- One of two short struts in a gripper's toggle, between a sliding crosshead and a swinging jaw. Two per gripper, 1,600 a year.
- Each end turns on a hardened 5.008 mm pin. The pins are 14 mm apart.
- Both ends sit in slots 6.3 mm wide. The slot floor is 4.6 mm from the pin in the jaw and 7 mm in the crosshead.
- In the crosshead the second strut's pin is only 9 mm away, in the same slot.
- Thrust is 840 N in a normal grip at 6 bar, and 2,900 N if one jaw stalls alone at 8 bar, both with the jaws parallel. The greatest pull, opening from the closed stop against a blocked jaw, is 2,850 N.
- It swings about 24 degrees each stroke, greased, in an open housing.

With the neighbouring pin 9 mm away, the ends may be at most 9 mm wide in all. I make them 8 mm, which leaves 1 mm between the two struts and 0.6 mm to the jaw's slot floor. The outline is a plain slot shape, so either end fits either pin.

It is 6 mm thick, with 0.15 mm free on each side. The 5.05 mm eyes leave walls of 1.48 mm. The greatest pull on both walls, 2,850 N over about 17 mm², is 168 MPa. In a stall each pin bears on 5 x 5.4 mm, which makes 107 MPa.

That pressure, with a short swing and little grease, calls for hard eyes on a tough core. I mill the link soft from 16MnCr5, case-hardened afterwards, and hone both eyes in one holding so they stay parallel. Small chamfers at the eyes help the pins in.

The model, in FreeCAD:

```python
"""Toggle link."""

import FreeCAD as App
import Part
from FreeCAD import Vector

LEAD = 0.3
LINK, LINK_WIDTH, LINK_THICK = 14, 8, 6
LINK_EYE = 5.05


def link_outline(z):
    r = LINK_WIDTH / 2
    edges = [
        Part.LineSegment(Vector(0, -r, z), Vector(LINK, -r, z)),
        Part.Arc(Vector(LINK, -r, z), Vector(LINK + r, 0, z), Vector(LINK, r, z)),
        Part.LineSegment(Vector(LINK, r, z), Vector(0, r, z)),
        Part.Arc(Vector(0, r, z), Vector(-r, 0, z), Vector(0, -r, z)),
    ]
    return Part.Face(Part.Wire([e.toShape() for e in edges]))


link = link_outline(-LINK_THICK / 2).extrude(Vector(0, 0, LINK_THICK))
for x in (0, LINK):
    link = link.cut(
        Part.makeCylinder(LINK_EYE / 2, LINK_THICK + 2, Vector(x, 0, -LINK_THICK / 2 - 1))
    )
sides = [e for e in link.Edges if abs(abs(e.CenterOfMass.z) - LINK_THICK / 2) < 1e-4]
link = link.makeChamfer(LEAD, sides)

result = link
Part.show(result)
```
